- Driven wheel of a robotic lawn mower, two per machine, 40,000 a year.
- Datum: axle line and the tyre's middle plane; z points outward, in mm.
- Axle: 12 mm, with two flats 9 apart from z 1 to 15. An M5 screw with a 15 mm washer closes its end.
- Tyre: soft TPE, bonded on, inner face at radius 84.5, z −16 to 16.
- Motor housing behind: 35 across up to z −8, then 29 across up to z 0.2. Screw heads at radius 21.5 reach z −12.3.
- Trim ring, snapped on from outside: its inner bead has radius 78.4 at z 10.9 and ramps outward above that; its skirt reaches in to z 9, radius 81. It covers the edge of a cover disc that has a 2.4 mm slot at radius 75 to 78.
- Loads: 4.5 Nm at a jam, 100 N on the tread, wet grass and stones.

The tyre decides the material: TPE bonds to polypropylene when it is moulded over it, and 30% glass makes the wheel stiff enough. It is injection moulded.

The web is 3.2 mm thick and starts at z 1, so it passes 0.8 mm in front of the motor housing and the rim hangs back over it. Ten ribs of 2.4 mm stiffen it from behind. They start at radius 19, outside the housing's nose, and stop at z −11, 1.3 mm from the screw heads.

The hub grips the axle's flats over 14 mm. At 4.5 Nm the pressure at their edges is about 4,500 / (2 x 14 x 3.97² / 3) = 31 MPa, so ten short ribs back the hub's wall of about 3.4 mm.

Ten catches reach radius 78.9, which is 0.5 mm over the trim ring's bead. A window under each lets the mould form its underside without slides. One small rib enters the cover's slot and keeps it from turning.

CAD program (FreeCAD, mm):

```python
"""Wheel."""

import math
import FreeCAD as App
import Part
from FreeCAD import Vector

SHUT_OFF = 4  # the lean of an edge along which a mould's halves shut on each other
RIB_ROOT = 0.9  # radius at the root of a rib; where two walls meet, it is half the wall
WHEEL_RIM = 84.5
CAP_Z = 16.5
CATCHES = 10
CATCH_Z = 11.4
AXLE_D, AXLE_FLATS = 12, 9


def tan(degrees):
    return math.tan(math.radians(degrees))


def oblong(x0, x1, y0, y1, z):
    return Part.makePolygon([Vector(x0, y0, z), Vector(x1, y0, z), Vector(x1, y1, z), Vector(x0, y1, z), Vector(x0, y0, z)])


def profile_face(profile, y=0):
    """The face of a profile (x, z)."""
    points = [Vector(x, y, z) for x, z in profile]
    return Part.Face(Part.makePolygon(points + points[:1]))


def turned(*profile):
    """A profile (radius, z), revolved."""
    return profile_face(profile).revolve(Vector(0, 0, 0), Vector(0, 0, 1), 360)


def around(shape, start=0):
    """Copies of a shape, one for each catch."""
    return [shape.rotated(Vector(0, 0, 0), Vector(0, 0, 1), start + 360 / CATCHES * k) for k in range(CATCHES)]


def rib(x0, x1, root, tip, thick=2):
    """A straight rib along x, narrowing from its root to its tip."""
    inset = abs(tip - root) * tan(0.55)
    return Part.makeLoft([oblong(x0, x1, -thick / 2, thick / 2, root),
                          oblong(x0 + inset, x1 - inset, -thick / 2 + inset, thick / 2 - inset, tip)], True, True)


def catch_windows():
    """The openings through which the mould forms the underside of each catch."""
    lean, draft = ((CATCH_Z + 1) * tan(angle) for angle in (SHUT_OFF, 0.6))
    window = Part.makeLoft([oblong(77.2, 79, -4.2, 4.2, CATCH_Z),
                            oblong(77.2 - draft, 79 + lean, -4.2 - lean, 4.2 + lean, -1)], True, True)
    return around(window, 180 / CATCHES)


def from_axis(edge):
    """The distance of an edge's centre from the axle."""
    return math.hypot(edge.CenterOfMass.x, edge.CenterOfMass.y)


inner, seat = WHEEL_RIM - 3, CAP_Z - 3.15
wheel = turned((0, 1), (inner - 0.3, 1), (inner, -16), (WHEEL_RIM - 0.3, -16), (WHEEL_RIM, 0), (WHEEL_RIM - 0.3, 16), (inner + 0.3, 16),
               (inner - 0.2, 4.2), (9.6, 4.2), (9.3, 15), (0, 15))
# the seam of this wall falls at a catch
wall = turned((75, 4.2), (77.7, 4.2), (77.5, seat), (75.2, seat)).rotated(Vector(0, 0, 0), Vector(0, 0, 1), 180 / CATCHES)
wheel = wheel.fuse(wall).removeSplitter()

# the hollows where walls stand on the web
hollows = [e for e in wheel.Edges
           if type(e.Curve) == Part.Circle and min(abs(e.CenterOfMass.z - 1), abs(e.CenterOfMass.z - 4.2)) < 0.01]
wheel = wheel.makeFillet(1.5, hollows)

ring = turned((37, 2), (39.4, 2), (39.2, -11), (37.2, -11))
wheel = wheel.multiFuse(around(rib(19, inner + 1, 2, -11, 2.4)) + [ring]).removeSplitter()

# the roots of the ribs and the ring, and the upright corners between ribs, ring and rim
roots = [e for e in wheel.Edges if abs(e.CenterOfMass.z - 1) < 0.01 and e.Length > 4 and from_axis(e) < 70]
uprights = [e for e in wheel.Edges if -7 < e.CenterOfMass.z < -4 and e.Length > 4 and from_axis(e) > 30]
wheel = wheel.makeFillet(RIB_ROOT, roots + uprights)

wheel = wheel.multiFuse(around(rib(9, 12.5, 3, 13, 2.4))).removeSplitter()

# they hold the ring by its bead
catch = profile_face([(76.5, CATCH_Z), (78.9, CATCH_Z), (78.9, CATCH_Z + 0.4), (77.9, seat), (76.5, seat)], -4).extrude(Vector(0, 8, 0))
wheel = wheel.multiFuse(around(catch, 180 / CATCHES)).removeSplitter()
wheel = wheel.cut(catch_windows()).removeSplitter()

wheel = wheel.fuse(rib(75.5, 78.2, 4, CAP_Z - 0.7, 2)).removeSplitter()  # keys the cover

flats = Part.makeBox(18, AXLE_FLATS + 0.1, 16, Vector(-9, -AXLE_FLATS / 2 - 0.05, 0))
wheel = wheel.cut(Part.makeCylinder((AXLE_D + 0.1) / 2, 16).common(flats)).removeSplitter()

result = wheel
Part.show(result)
```
